A 10-litre spray tank needs a threaded filling mouth. The tank is hollow-moulded HDPE, too loose in its sizes for a thread. Datum is the flat top of its round boss. The boss is 100 mm across with its top edge rounded by 3.6 mm, which leaves a flat 92.8 mm across, with a 78 mm hole through a 2.7 mm wall. The mouth's sealing end stands 20 mm above the datum. A screw cap fits over it, with a single-start right-hand thread of 5 mm pitch, 92.8 mm at its crests and 96.8 mm at its roots. The cap's rim comes down to 4.5 mm above the datum. A flat gasket, 82 mm inside and 92.8 mm outside, is pressed on the end. The joint to the tank must be permanent and tight against crop chemicals, from -20 to 50 °C. We fill from cans, so keep the way in wide. 3,000 a year.

The thread needs better accuracy than the tank can give, so the neck is injection moulded apart and spin welded on. HDPE is the choice because it welds to the HDPE tank.

A 100 mm flange, 3 mm thick, gives the weld its face. It welds to the boss's flat, in a ring 7.4 mm wide from the hole to 92.8 mm across; its rim stands over the boss's rounded edge. Under it a 77.8 mm spigot enters the 78 mm hole and centres the neck while it spins. The narrowest way in is 73.4 mm, inside that spigot.

Above the flange the wall is 3 mm, which also makes the sealing land, 86 to 92 mm across and inside the gasket's width. Two turns of thread stand 2 mm proud, to 96 mm, with 30° flanks. That leaves 0.4 mm of play on each side in the cap. The flange's top is 1.5 mm below the cap's rim, so the cap tightens on its gasket and not on the flange.

The model, in build123d:

```python
"""Filler neck. Its origin is the middle of its sealing end, z up; the boss's flat top, the brief's datum, is at z = -20."""

import math
from build123d import *

CREST, FLANK = 1.2, 30  # of moulded threads
TANK_WALL = 2.7
NECK_LENGTH = 20
NECK_WALL = 3
FILLER_BOSS_D = 100
FILLER_D = 96
FILLER_MOUTH = 78
NECK_RIB, NECK_PITCH, NECK_THREAD, NECK_TURNS = 2, 5, 3.5, 2  # the neck's single-start thread


def slope(angle):
    return math.tan(math.radians(angle))


def turned(points, axis=Axis.Z, mode=Mode.ADD):
    """Revolves an outline of (radius, height) in the part that is being built."""
    revolve(Face(Wire.make_polygon([(r, 0, h) if axis == Axis.Z else (h, 0, r) for r, h in points])), axis, mode=mode)


def helix_rib(root_d, tip_d, lead, degrees, z, start=0):
    """A right-handed trapezoidal thread rib, its root sunk into the wall; z is its height at the angle 0."""
    root, tip, z = root_d / 2, tip_d / 2, z + lead * start / 360
    sunk, foot = root + math.copysign(0.4, root - tip), CREST / 2 + (abs(tip - root) + 0.4) * slope(FLANK)
    section = Face(Wire.make_polygon([(sunk, 0, z - foot), (tip, 0, z - CREST / 2), (tip, 0, z + CREST / 2), (sunk, 0, z + foot)]))
    return Solid.sweep(section, Wire([Edge.make_helix(lead, lead * degrees / 360, root, (0, 0, z))]), is_frenet=True).rotate(Axis.Z, start)


d = FILLER_D
flange_d = FILLER_BOSS_D
mouth = FILLER_MOUTH

r, foot, spigot = d / 2 - NECK_RIB, -NECK_LENGTH, mouth / 2 - 0.1
with BuildPart() as neck:
    turned([(r - NECK_WALL, 0), (r, 0), (r, foot + NECK_WALL), (flange_d / 2, foot + NECK_WALL - 0.4), (flange_d / 2, foot), (spigot, foot), (spigot - 0.3, foot - TANK_WALL),
            (spigot - 2.2, foot - TANK_WALL), (spigot - 2.1, foot + NECK_WALL), (r - NECK_WALL - 0.3, foot + NECK_WALL)])
    add(helix_rib(2 * r, d, NECK_PITCH, 360 * NECK_TURNS, -NECK_THREAD, 15 - 360 * NECK_TURNS))

result = neck.part
```
